The front of a 3 kg robot vacuum cleaner rests on one free-swivelling caster, and this part joins its roller to its swivel. Take the swivel axis and the floor as datums. A steel stem, 4 mm in diameter, must be fixed in the part from height 22.8 mm upward; it turns in the chassis above. The chassis bears on the part through a ring 8 mm across at height 30.6, inside a round well that narrows from 45 mm diameter at its mouth to 44.5 at its roof, at height 32.

The barrel roller is 18 mm in diameter and 21 mm long. It spins on a 3 x 28 mm steel pin, 9 mm off the swivel axis and 9 mm above the floor. Users must be able to take it out to remove hair. Allow 15 N upward on the roller, endless turning both ways, grit and no lubrication; nothing but the roller may come within 5 mm of the floor. The maker needs 50,000 a year.

Weight pushes the roller's pin upward, so the pin sits in holes closed at the top and open below. It snaps in through throats 2.9 mm wide, narrower than its 3 mm. The load never works against the snap, which holds only the roller's own weight when the robot is lifted. The roller is meant to pull out for cleaning, but the throats' lips are 2.2 mm long and about 2 mm thick, and hardly bend: the pin has to squeeze past them, 0.05 mm a side. So the throats are that narrow for only 0.5 mm beside the roller, and 3.2 mm wide beyond. There the pin presses on about 0.8 x 0.5 mm of each lip, which at acetal's yield stress of some 65 MPa makes 26 N. Friction and the slope out of the hole turn about 0.3 of that into pull, so the two lips at an end let go at roughly 16 N. Throats narrow over their full 3.3 mm would take about 100 N an end.

Acetal suits this: it springs back after the snap and slides dry on the chassis ring. The cup is 43 mm across at its rim, leaving 0.8 mm round it there in the well and more below, with 2 mm walls and an open top. The roller's bay gives 0.4 mm at each end and 1 mm above.

An 8.8 mm boss in the middle grips the stem over 7.7 mm, with 0.04 mm of interference. The cheeks round the pin reach down to 6.8 mm above the floor.

It is injection moulded, and the bay leaves the lower mould half without a slide. The throats set a limit: the same half encloses the cheeks, so the lips can't spread. In throats 2.6 mm wide each would have to let 0.2 mm of steel past, and shrinkage of 2% frees only 0.04 mm of its 2.1 mm. At 2.9 mm wide the throats leave 0.05 mm a side, which strips without a slide and still holds the roller's few grams.

CAD program (build123d, mm):

```python
"""Caster cup."""

import math
from build123d import *

THIN = 2
DRAFT = 0.6
THIN_COVE = 0.9
PRESS = 0.04
LEAD_IN = 0.3  # chamfer at the mouth of a bore
CASTER_D = 43
CASTER_TRAIL, ROLLER_D, ROLLER_W, CUP_Z = 9, 18, 21, (9, 30.5)
STEM_D = 4
STEM_Z = (22.8, 44.4)


def polar(r, angle, centre=(0, 0)):
    return centre[0] + r * math.cos(math.radians(angle)), centre[1] + r * math.sin(math.radians(angle))


def lean(height, angle=DRAFT):
    return height * math.tan(math.radians(angle))


def both(points):
    """The right half of an outline, followed by its mirror image."""
    return [*points, *[(-p[0], *p[1:]) for p in reversed(points)]]


def shifted(points, by, closed=True):
    """The corners of a polyline moved to its left."""
    ways = [(Vector(*q[:2]) - Vector(*p[:2])).normalized() for p, q in zip(points, [*points[1:], points[0]])]
    if not closed:
        ways[-1] = ways[-2]
    moved = []
    for i, p in enumerate(points):
        a, b = ways[i - 1 if closed or i else 0], ways[i]
        step = Vector(-a.Y - b.Y, a.X + b.X) * (by / (1 + a.dot(b)))
        moved.append((p[0] + step.X, p[1] + step.Y, *[max(r - by * math.copysign(1, a.cross(b).Z), 0.6) for r in p[2:]]))
    return moved


def outline(points):
    """A polygon; a third number rounds that corner."""
    with BuildSketch() as sketch:
        with BuildLine():
            Polyline([p[:2] for p in points], close=True)
        make_face()
        for x, y, *radius in points:
            if radius:
                fillet(sketch.vertices().sort_by_distance((x, y, 0))[0], radius[0])
    return sketch.sketch


def rect(x0, x1, y0, y1, r=0):
    with BuildSketch() as sketch:
        with Locations(((x0 + x1) / 2, (y0 + y1) / 2)):
            RectangleRounded(abs(x1 - x0), abs(y1 - y0), r) if r else Rectangle(abs(x1 - x0), abs(y1 - y0))
    return sketch.sketch


def discs(d, centres=((0, 0),)):
    with BuildSketch() as sketch:
        with Locations(*centres):
            Circle(d / 2)
    return sketch.sketch


def twin(*sketches):
    """Sketches on the right, and their mirror images on the left."""
    return [*sketches, *[s.mirror(Plane.YZ) for s in sketches]]


def prism(sketches, z0, z1, draft=DRAFT, rounded=0):
    """Solids that have the sketches' size at z0 and narrow toward z1, where their edges may be rounded."""
    solids = []
    for sketch in sketches if isinstance(sketches, list) else [sketches]:
        for face in sketch.faces():
            solid = Solid.extrude(Pos(0, 0, z0) * face, (0, 0, z1 - z0))
            if draft:
                flanks = [f for f in solid.faces() if abs(f.normal_at().Z) < 0.5]
                solid = solid.draft(flanks, Plane((0, 0, z0), z_dir=(0, 0, z1 - z0)), draft)
            if rounded:
                solid = solid.fillet(rounded, solid.edges().group_by(Axis.Z)[-1 if z1 > z0 else 0])
            solids.append(solid)
    return solids


def pad(sketches, z0, z1, draft=DRAFT, on=Plane.XY, within=None, rounded=0, mode=Mode.ADD):
    solids = [on.location * s for s in prism(sketches, z0, z1, draft, rounded)]
    add([part for s in solids for part in (s & within).solids()] if within else solids, mode=mode)


def pocket(sketches, z0, z1, draft=DRAFT, on=Plane.XY, within=None, rounded=0):
    pad(sketches, z0, z1, draft, on, within, rounded, Mode.SUBTRACT)


def holes(d, centres, z0, z1, on=Plane.XY):
    pocket(discs(d, centres), z0, z1, 0, on)


def cove(builder, radius, where=lambda p: True):
    """Rounds the sharp inside corners whose middles lie `where`, on the right and on the left."""
    sides, corners = {}, []
    for face in builder.faces():
        for edge in face.edges():
            sides.setdefault(edge, []).append((face, edge))
    for (first, edge), *others in sides.values():
        p = edge @ 0.5
        if others and where(Vector(abs(p.X), p.Y, p.Z)) and first.normal_at(p).cross(others[0][0].normal_at(p)).dot(edge % 0.5) < -0.6:
            corners.append(edge)
    fillet(corners, radius)


def turned(points, a0=0, a1=360, centre=(0, 0)):
    """A solid of revolution from its (r, z) profile."""
    plane = Plane((*centre, 0), x_dir=(*polar(1, a0), 0), z_dir=(*polar(1, a0 - 90), 0))
    return Solid.revolve(plane * outline(points).face(), a1 - a0, Axis((*centre, 0), (0, 0, 1)))


def bores(d, centres, z0, z1, lead=LEAD_IN, both_ends=False, on=Plane.XY, draft=0):
    """Holes with a lead-in at z1, or at both ends."""
    r, depth = d / 2, math.copysign(lead, z1 - z0)
    foot = [(r + lead, z0), (r, z0 + depth)] if both_ends else [(r - lean(abs(z1 - z0), draft), z0)]
    add([on.location * turned([(0, z0), *foot, (r, z1 - depth), (r + lead, z1), (0, z1)], centre=c) for c in centres], mode=Mode.SUBTRACT)


r, (z0, z1), half = CASTER_D / 2, CUP_Z, ROLLER_W / 2 + 0.4
y0, y1, roof = -CASTER_TRAIL - 9.8, -CASTER_TRAIL + 9.8, ROLLER_D + 1
form = turned([(0, z0), (r - lean(z1 - z0), z0, 5), (r, z1), (0, z1)])
bay = [(half, y1, 3), (half, y0 + 2.4), (4.5, y0)]
with BuildPart() as cup:
    add(form)
    add(turned([(0, z0 + THIN), (r - THIN - lean(z1 - z0), z0 + THIN, 3), (r - THIN, z1), (0, z1)]), mode=Mode.SUBTRACT)
    pad(outline(shifted(both(bay), THIN)), z0, roof + THIN, within=form)
    pad(twin(rect(half, half + 4.4, -CASTER_TRAIL - 3.4, -CASTER_TRAIL + 3.4)), z0 + 0.5, z0 + 4)
    pad(twin(rect(half, half + 4.4, -CASTER_TRAIL - 3.4, -CASTER_TRAIL + 3.4)), z0 + 0.5, z0 - 2.2)
    pad(discs(8.8), z0 + 1, z1)
    pocket(outline(both(bay)), z0 - 3, roof)
    cove(cup, THIN_COVE, lambda p: p.Z > z0 + THIN + 1 and p.X < half and p.Y < 1)
    holes(3, [(-CASTER_TRAIL, ROLLER_D / 2)], -half - 3.3, half + 3.3, Plane.YZ)
    pocket(rect(-half - 3.3, half + 3.3, -CASTER_TRAIL - 1.45, -CASTER_TRAIL + 1.45), 0, ROLLER_D / 2, 0)  # the pin snaps through these throats
    pocket(twin(rect(half + 0.5, half + 3.3, -CASTER_TRAIL - 1.6, -CASTER_TRAIL + 1.6)), 0, ROLLER_D / 2, 0)  # they are narrow only beside the roller, so that it pulls out by hand
    bores(STEM_D - PRESS, [(0, 0)], STEM_Z[0], z1)

result = cup.part
```
